- The hidden foot of a toy driver: it slides on his seat's post, is held by a latch, and is thrown upward by a plunger.
- Datum: the seat axis on the kart's inner deck; y to the rear, z up, in mm.
- Post: ABS, 10 across, up to z 24.8. A rib at its rear, 4.4 wide, reaches 6.3 from the axis and ends in a 45° gable with its peak at z 8.2.
- Plunger: pushes up with 3.6 N, its top at z 25.8 when cocked.
- Latch: acetal, 2 thick, its hook greased. Hook underside at z 3.7, edge 7.0 from the axis; a bevel on its upper half opens to 7.7 at the top. It must be pushed aside on the way down.
- Post's base: 2 high. Seat ring: 16.8 bore.
- Seat switch: its leaf comes in from the -x side, 3.6 in front of the axis, and ends at x -4.9. The latched stem must hold it down to z 2.6, or the motors stay off.
- Driver's body: two halves meeting at y 0, hole 13.1. Pegs of 1.8 at x ±8.5, z 20.1, between bosses 1.44 apart.
- 100,000 a year, cocked thousands of times.

It slides on the post and snaps past the latch every time, so I choose acetal, which runs well against ABS and wears slowly. The latch is acetal too, a pair that squeaks and wears when dry, so the hook needs its grease. It is moulded with one slide for the bore.

The bore is 10.4 mm, 0.2 mm clear of the post all round, and closed at the top, where the plunger pushes. With an outside of 13 mm the wall is 1.3 mm. The keyway would cut through that wall, so a ridge runs over it, 7.8 mm from the axis. It still passes the seat ring.

At the foot, 0.6 mm above the post's base, a collar of 16 mm gives the hook 1.0 mm to hold. Its lower edge is a cone, 0.8 mm wide and 0.7 mm high. It starts 7.2 mm from the axis, 0.2 mm outside the hook's edge, so it first meets the bevel on the hook; together they push the latch aside. The top of the collar is square, so the spring can't work it free. The flat foot holds down the seat switch's leaf.

Two wings, 1.4 mm thick, fit between the bosses. Their forked ends straddle the pegs, so closing the body traps the stem, with 0.04 mm of play between the bosses.

The part in OpenSCAD (millimetres):

```openscad
// Latch stem. The seat axis is x = y = 0; z counts from the ground, so the kart's inner deck lies at ROOF_Z = 21.2.

$fn = 96;

FINE_DRAFT = 0.6;
PEG_D = 2.2;
FLOOR_Z = 3.5;
BAY_H = 16.3;
BAY_WALL = 1.4;
ROOF_Z = FLOOR_Z + BAY_H + BAY_WALL;
SOCKET_D = 10;
// the key (rib) of the seat's post, and the stem's ridge over its keyway
SEAT_KEY_W = 4.4;
SEAT_KEY_R = 6.3;
SEAT_KEY_Z = 29.4;
SEAT_KEY_PLAY = 0.22;
RIDGE_R = 7.8;
RIDGE_W = 7.6;
RIDGE_Z = 31.2;
PLUNGER_TOP = 47;
STEM_D = 13;
STEM_BORE = 10.4;
STEM_FOOT = 23.8;
COLLAR_D = 16;
COLLAR_Z = 24.9;
SEAT_GAP = 0.3;
COLLAR_CONE = [0.8, 0.7];  // width and height of the cone that pushes the latch aside
TORSO_PEG = [8.5, 41];
EPS = 0.01;

// How much a drafted side has moved inward at height z, from its size at ROOF_Z.
function taper(z) = (z - ROOF_Z) * tan(FINE_DRAFT);

// A round post from z0 to z1, of radius r at ROOF_Z, that narrows upward.
module post(r, z0, z1) {
    translate([0, 0, z0])
        cylinder(h = z1 - z0, r1 = r - taper(z0), r2 = r - taper(z1));
}

// The rib behind the seat's post, with a gable that turns the driver to the front from 20 degrees either way; with play, the keyway in his stem.
// Turned further he stands on the gable, clear of the latch, and the plunger pushes him off again.
module seat_key(z0, play = 0) {
    half = SEAT_KEY_W / 2 + play;
    top = SEAT_KEY_Z + 2 * play;
    foot = half - taper(z0);
    eave = (half - taper(top)) / (1 - tan(FINE_DRAFT));  // where the sides meet the 45 degree gable
    intersection() {
        post(SEAT_KEY_R + play, z0, top + 1);
        translate([0, SOCKET_D, 0])
            rotate([90, 0, 0])
                linear_extrude(SOCKET_D - 2)
                    polygon([[-foot, z0], [foot, z0], [eave, top - eave], [0, top], [-eave, top - eave]]);
    }
}

module stem_core(z0 = STEM_FOOT) {
    post(STEM_BORE / 2, z0, PLUNGER_TOP);
    seat_key(z0, SEAT_KEY_PLAY);
}

module stem_body() {
    r = STEM_D / 2;
    rotate_extrude()
        polygon([
            [0, STEM_FOOT],
            [COLLAR_D / 2 - COLLAR_CONE[0], STEM_FOOT],
            [COLLAR_D / 2, STEM_FOOT + COLLAR_CONE[1]],
            [COLLAR_D / 2, COLLAR_Z],
            [r, COLLAR_Z],
            [r, PLUNGER_TOP + 1],
            [0, PLUNGER_TOP + 1.5]
        ]);
}

module ridge() {
    translate([0, 0, STEM_FOOT])
        linear_extrude(RIDGE_Z - STEM_FOOT)
            intersection() {
                circle(RIDGE_R);
                translate([-RIDGE_W / 2, 0]) square([RIDGE_W, COLLAR_D]);
            }
}

// Forked wings, held between the halves of the driver's body
module wings() {
    r = STEM_D / 2;
    peg_x = TORSO_PEG[0];
    wing = [[r - 0.4, -4.5], [peg_x + 0.9, -2], [peg_x + 0.9, 2], [r - 0.4, 4.5]];
    translate([0, 0, TORSO_PEG[1] + SEAT_GAP])
        rotate([90, 0, 0])
            linear_extrude(1.4, center = true)
                difference() {
                    polygon(concat(wing, [for (p = wing) -p]));
                    for (side = [-1, 1])
                        hull()
                            for (x = [peg_x, peg_x + 2])
                                translate([side * x, 0]) circle(d = PEG_D - 0.3);
                }
}

module latch_stem() {
    difference() {
        union() {
            stem_body();
            ridge();
            wings();
        }
        stem_core(STEM_FOOT - EPS);
    }
}

latch_stem();
```
